A small servo motor drives a robot's last wrist joint by toothed belt. This part fixes the motor to the forearm and lets the belt be tensioned. Datum: the forearm's flat side face, at the motor's axis.

- Motor: 40 mm square flange with 30 mm pilot, 3 high; four plain 4.5 mm holes on a 46 circle, at 45°; flange 7 thick; shaft 25 long from the flange.
- The shaft may stand at most 18 mm out of the face, or the cover won't close.
- Forearm: four M4 threads at ±31 along the belt and ±24 across it. The window for the motor is clear for ±24 along and ±23 across.
- The belt's near edge runs 8.75 mm above the face and, seen from above, passes within 4 mm of two of the M4 centres.
- Belt pull on the shaft is about 70 N. Travel of ±1.5 mm is wanted.
- Inside a closed cover. 300 a year.

The shaft is 25 mm long and only 18 may show, so the motor's flange has to lie 7 mm below the forearm's face. A flat plate can't do that. I mill a plate with a boss on its underside, 42 mm square and 7 mm deep, that reaches down through the window. With ±1.5 mm of travel the boss comes to ±22.5, inside the ±24 that is free.

The plate on top is only 3 mm thick. An M4 cap head then ends at 7 mm, 1.75 lower than the belt's near edge. The motor's flange has plain holes, so the M4 threads go into the boss, where plate and boss together give 10 mm of depth. The 30 mm bore runs right through: it centres the motor, and the pulley's hub can pass.

Four slots along the belt give the travel. For 70 N, 6061-T6 is ample. It also mills quickly.

CAD program (CadQuery, mm):

```python
"""J6 motor plate."""

import cadquery as cq

LEAD_IN = 0.6
CLEAR = {3: 3.4, 4: 4.5, 5: 5.5, 6: 6.6, 8: 9, 10: 11, 12: 13.5, 16: 18}
MOTOR_40 = {"pilot": 30, "circle": 46, "screw": 4, "tip": 25}
MOTOR_PLATE_T = 3
SHAFT_END = 18


def sink(motor):
    """How far a wrist motor's flange lies under the face that carries its plate."""
    return motor["tip"] - SHAFT_END


J6_PLATE_SCREWS = (62, 48)
J6_PLATE = {"edge": (76, 60), "boss": 42, "motor": MOTOR_40, "screws": J6_PLATE_SCREWS, "slide": 0}


def motor_boss(plate):
    return (
        cq.Workplane("XY")
        .rect(plate["boss"], plate["boss"])
        .extrude(-sink(plate["motor"]))
        .edges("|Z")
        .fillet(6)
    )


plate = J6_PLATE
motor = plate["motor"]

# Plate with its slots
mount = (
    cq.Workplane("XY")
    .rect(*plate["edge"])
    .extrude(MOTOR_PLATE_T)
    .edges("|Z")
    .fillet(5)
    .faces(">Z")
    .workplane(origin=(0, 0, 0))
    .rarray(*plate["screws"], 2, 2)
    .slot2D(3 + CLEAR[4], CLEAR[4], plate["slide"])
    .cutThruAll()
    .union(motor_boss(plate))
)

# Motor pilot: an H7 bore with a lead-in
mount = (
    mount.faces(">Z")
    .workplane(origin=(0, 0, 0))
    .hole(motor["pilot"])
    .faces("<Z")
    .edges(cq.selectors.RadiusNthSelector(-1))
    .chamfer(LEAD_IN)
)

# Motor screws: tapped holes
mount = (
    mount.faces(">Z")
    .workplane(origin=(0, 0, 0))
    .polarArray(motor["circle"] / 2, 45, 360, 4)
    .hole(motor["screw"])
)

result = mount
```
